Inside a gas regulator a small valve member shuts a plastic seat from below and is pushed open, by up to 0.5 mm, by a diaphragm above. With the seat's underside as zero, the seat has a 120 degree mouth narrowing from 3.8 to 2.5 mm, a 2.6 mm hole follows, and the resting diaphragm lies at +5.5 mm; below is a 7 mm guide bore with its floor at -15 mm, where a spring of 6 mm outside and 4 mm inside diameter stands, reaching up to -4 mm and pressing with 23 N. Pure nitrogen at up to 207 bar must pass along the guide at 150 standard L/min, and opening takes up to 260 N; 1,000 are needed a year.

The piece must slide straight in the bore and still let gas by. Hexagon bar does both: 6 mm across flats is 6.93 mm over the corners, which guide in the 7 mm bore, and the flats leave 38.5 - 31.2 = 7.3 mm² for the gas. I turn the rest from the same 316L bar, so nothing needs milling.

A 5 mm cone of 120 degrees matches the seat's mouth and overlaps it all round. A 1.5 mm nose passes through the orifice to the diaphragm and leaves 3.1 mm² of the 2.5 mm hole free. Its tip has a 0.1 mm chamfer to spare the foil, so 260 N acts on a 1.3 mm circle: 195 MPa. Annealed 316L yields near 170 MPa, so the bar must be cold drawn.

The hexagon's lower face is the spring's shoulder, and a 3.7 mm tail, 3 mm long, centres the spring.

The part in CadQuery (millimetres):

```python
"""Poppet. The hexagon guides it in the 7 mm bore and lets the gas past.

The solid's zero is the hexagon's lower face, 4 mm below the seat's underside.
The constants ending in _Z are heights in the regulator, where that underside is at 40.5.
"""

from math import cos, radians, tan
import cadquery as cq

EDGE = 0.3
MEMBRANE_Z = 46
RETAINER_Z = 31
HOLDER_L = 9
HOLDER_FLOOR = 3.5
HOLDER_SPIGOT = 9.5
SEAT_MOUTH = 3.8
CONE_SLOPE = tan(radians(30))
NOSE_D, NOSE_EDGE, CONE_D, POPPET_AF, POPPET_HEX_H, TAIL_D, TAIL_L = 1.5, 0.1, 5, 6, 2.5, 3.7, 3
POPPET_SPRING = dict(wire=1, outer=6, active_coils=6, free_length=13, fitted_length=11)
HOLDER_Z, HOLDER_H = RETAINER_Z - HOLDER_L, HOLDER_L + HOLDER_SPIGOT
DISC_Z = HOLDER_Z + HOLDER_H
POPPET_Z = HOLDER_Z + HOLDER_FLOOR + POPPET_SPRING["fitted_length"]  # the spring's shoulder
CONE_AT = DISC_Z - POPPET_Z - CONE_SLOPE * (CONE_D - SEAT_MOUTH) / 2
CONE_TOP = CONE_AT + CONE_SLOPE * (CONE_D - NOSE_D) / 2
NOSE_TOP = MEMBRANE_Z - POPPET_Z

# Tail, cone and nose, with their chamfers, as (radius, height)
profile = [
    (0, -TAIL_L),
    (TAIL_D / 2 - EDGE, -TAIL_L),
    (TAIL_D / 2, -TAIL_L + EDGE),
    (TAIL_D / 2, 0),
    (CONE_D / 2, POPPET_HEX_H),  # inside the hexagon
    (CONE_D / 2, CONE_AT),
    (NOSE_D / 2, CONE_TOP),
    (NOSE_D / 2, NOSE_TOP - NOSE_EDGE),
    (NOSE_D / 2 - NOSE_EDGE, NOSE_TOP),
    (0, NOSE_TOP),
]
stem = cq.Workplane("XZ").polyline(profile).close().revolve(360, (0, 0, 0), (0, 1, 0))

poppet = (
    cq.Workplane("XY")
    .polygon(6, POPPET_AF / cos(radians(30)))
    .extrude(POPPET_HEX_H)
    .union(stem)
)

result = poppet
```
